- Closes the rear end of a crawler's side frame, just ahead of the sprocket, and helps keep the frame's box square where up to 1,825 N m of drive torque enters.
- Datum: sprocket axle at the track's middle.
- Walls: inside faces 67 to each side.
- Frame top: underside at 88 up. One upper corner has an inside bend of radius 10; it is on the right in one track unit and on the left in the other.
- Floor: a gusset with its upper face at 30 below the datum.
- Ahead of the plate, 10 above the datum, an M12 screw with a 37 mm washer holds the track tensioner. Both are fitted from behind, through this plate.
- Mud and stones thrown by the track.
- 400 a year.

This is a flat closing piece that must let a screw, washer and socket through. Laser-cut S235, 8 mm thick, needs no machining.

It fills the channel at 134 wide and 118 high, so all four edges can be welded. Both upper corners are cut off by 12, though only one meets the bend. That makes the plate symmetrical, and one piece serves both track units whichever way round it is put in. The lower corners have small 3 mm chamfers.

The opening is 44 in diameter, centred 10 above the datum. The 37 mm washer passes with 3.5 all round. That leaves 18 of plate below the opening and 56 above, so the plate still ties walls, top and gusset together.

CAD program (CadQuery, mm):

```python
"""End plate. Closes the channel behind the tensioner; a socket reaches the tensioner's screw through its opening.

Drawn flat: x runs across and y up from the datum, z rearward from the plate's front face, which stands 184 ahead of the sprocket axle.
"""

import cadquery as cq

STRUT_Z = 10  # the tensioner and its screw lie this far above the sprocket axle
PLATE_T = 8
FRAME_W = 150
FRAME_TOP = 96
FRAME_IN = FRAME_W / 2 - PLATE_T
END_HOLE_D = 44
CROSS_PLATE_BOTTOM = -30
CROSS_PLATE_CORNER = 12


def cross_plate(bottom):
    """What fills the channel from its top down to `bottom`; the corners clear the bends."""
    top = FRAME_TOP - PLATE_T
    return (
        cq.Workplane("XY", origin=(0, bottom, 0))
        .box(2 * FRAME_IN, top - bottom, PLATE_T, centered=(True, False, False))
        .edges("|Z and >Y")
        .chamfer(CROSS_PLATE_CORNER)
        .edges("|Z and <Y")
        .chamfer(3)
    )


plate = (
    cross_plate(CROSS_PLATE_BOTTOM)
    .faces(">Z")
    .workplane(origin=(0, STRUT_Z, PLATE_T))
    .hole(END_HOLE_D)
)

result = plate
```
